A drone carries its battery and an action camera on a roof over the electronics. This part is that roof. Datum: flight stack centre, x forward, y left, in mm.

- It rests on posts at (−29.8, ±12) and (−80.6, ±10), and on two rails, 5 wide, that run from x 26 to 72.4 at y ±13.7. M3 screws hold it from above, into the posts and into the rails at (33.5, ±13.7) and (67, ±13.7).
- At the tail screws it also holds down two printed sleeves, 7.6 across.
- The battery presses with 21.4 N at full throttle, anywhere between x −70 and 25. A strap must pass through the plate at several places there.
- The camera's base sits on the four front screws and presses with 14 N.
- Nose uprights begin at x 72.4. A GPS module behind x −87 needs open sky.
- Antennas stand close by, so the plate must not screen them.
- Low material cost; 600 pieces a year.

Glass-epoxy sheet lets radio through and is cheap, so the roof is routed from it, 2.4 mm thick.

Taken from screw to screw, the longest span is 63.3 mm, between x 33.5 and −29.8; the rails bear from x 26 and shorten it. With the whole battery load in the middle, the bending moment is 21.4 × 63.3/4 = 339 N·mm. The plate there is 28.4 mm wide less two 6.7 mm windows, so 15 mm carries it: 339/14.4 = 24 MPa, far below the sheet's strength.

That margin allows six pairs of windows either side of a 4.2 mm spine. Three pairs take the strap, which loops under the spine, and the rest save mass.

The plate runs from x −84 to 71.8. It stops 0.6 mm short of the nose uprights and 3 mm short of the GPS. Holes are 3.2 mm with a lead-in on top, and the outer edges are chamfered 0.5 mm.

CAD program (CadQuery, mm):

```python
"""Top plate."""

import math

import cadquery as cq

M3_CLEAR = 3.2
PLATE_T = 2.4
EDGE_CHAMFER = 0.5
CORNER_R = 1.1
LEAD_IN = 0.3
CAGE_Y = 13.7
EAR_Y = 16.6  # the edge beside the front screws
MID_POST = (-29.8, 12.0)
TAIL_POST = (-80.6, 10.0)
RAIL_SCREWS = [(33.5, CAGE_Y), (67.0, CAGE_Y)]
SPINE_Y = 2.1
BAY_Y, TAIL_Y, TAIL_X = 12.9, 15.0, -84.0
TAIL = [(-62.5, BAY_Y), (-65.0, TAIL_Y), (-75.0, TAIL_Y, 6.0), (TAIL_X, 12.3, 3.0), (TAIL_X, 7.3, 2.0)]  # the tail end of the outline
TOP_SIDE = [
    (68.0, 9.0), (71.8, 10.6), (71.8, EAR_Y), (36.5, EAR_Y, 5.0), (32.5, 17.0, 5.0), (11.5, 17.0), (9.0, 14.2),
    (-8.5, 14.2), (-10.0, 15.3), (-44.5, 15.3), (-47.0, BAY_Y),
]
TOP_NOTCH = (-77.5, 4.0, 2.0)
TOP_RAIL_Y = 8.8
STRAP_WINDOWS = [
    [(-55.5, TOP_RAIL_Y), (-49.0, SPINE_Y), (-42.0, SPINE_Y), (-34.5, TOP_RAIL_Y)],
    [(-29.0, SPINE_Y), (-11.3, SPINE_Y), (-5.5, TOP_RAIL_Y), (-22.0, TOP_RAIL_Y)],
    [(-3.0, SPINE_Y), (16.5, SPINE_Y), (12.5, TOP_RAIL_Y), (2.0, TOP_RAIL_Y)],
]
END_WINDOWS = [
    [(-75.0, TOP_RAIL_Y), (-73.0, SPINE_Y), (-57.5, SPINE_Y), (-64.5, TOP_RAIL_Y)],
    [(24.7, SPINE_Y), (38.0, SPINE_Y), (31.5, TOP_RAIL_Y), (20.0, TOP_RAIL_Y)],
    [(43.0, SPINE_Y), (63.0, SPINE_Y), (63.0, TOP_RAIL_Y), (36.5, TOP_RAIL_Y)],  # under the camera base
]


def outline(corners, radius=CORNER_R):
    """A closed wire through the corners, each rounded by its own radius or the common one."""
    points = [cq.Vector(c[0], c[1], 0) for c in corners]
    radii = [c[2] if len(c) > 2 else radius for c in corners]
    arcs = []  # the start and end of each rounding
    for i, (point, r) in enumerate(zip(points, radii)):
        back = (points[i - 1] - point).normalized()
        ahead = (points[(i + 1) % len(points)] - point).normalized()
        setback = r / math.tan(back.getAngle(ahead) / 2)
        arcs.append((point + back * setback, point + ahead * setback))

    first_end = arcs[0][1]
    wire = cq.Workplane("XY").moveTo(first_end.x, first_end.y)
    for start, end in arcs[1:] + arcs[:1]:
        wire = wire.lineTo(start.x, start.y).tangentArcPoint((end.x, end.y), relative=False)
    return wire.close()


def other_side(corners):
    return [(x, -y, *rest) for x, y, *rest in corners]


def whole(half):
    """The corners of a symmetric outline, from its left half."""
    return [*half, *other_side([c for c in reversed(half) if c[1] != 0])]


def both_sides(*places):
    return [(x, side * y) for x, y in places for side in (1, -1)]


def window_pairs(windows, radius=CORNER_R):
    return [outline(corners, radius) for window in windows for corners in (window, other_side(window))]


STANDOFFS = both_sides(MID_POST, TAIL_POST)
TOP_SCREWS = STANDOFFS + both_sides(*RAIL_SCREWS)


def plate(half, windows, screws):
    """A routed plate with chamfered rims. The M3 holes have a lead-in where their screws enter."""
    part = outline(whole(half)).extrude(PLATE_T).faces("|Z").edges().chamfer(EDGE_CHAMFER)
    for window in windows:
        part = part.cut(window.extrude(PLATE_T))
    return (
        part.faces(">Z")
        .workplane(origin=(0, 0, PLATE_T))
        .pushPoints(screws)
        .cskHole(M3_CLEAR, M3_CLEAR + 2 * LEAD_IN, 90)
    )


result = plate([*TOP_SIDE, *TAIL, TOP_NOTCH], window_pairs(STRAP_WINDOWS + END_WINDOWS), TOP_SCREWS)
```
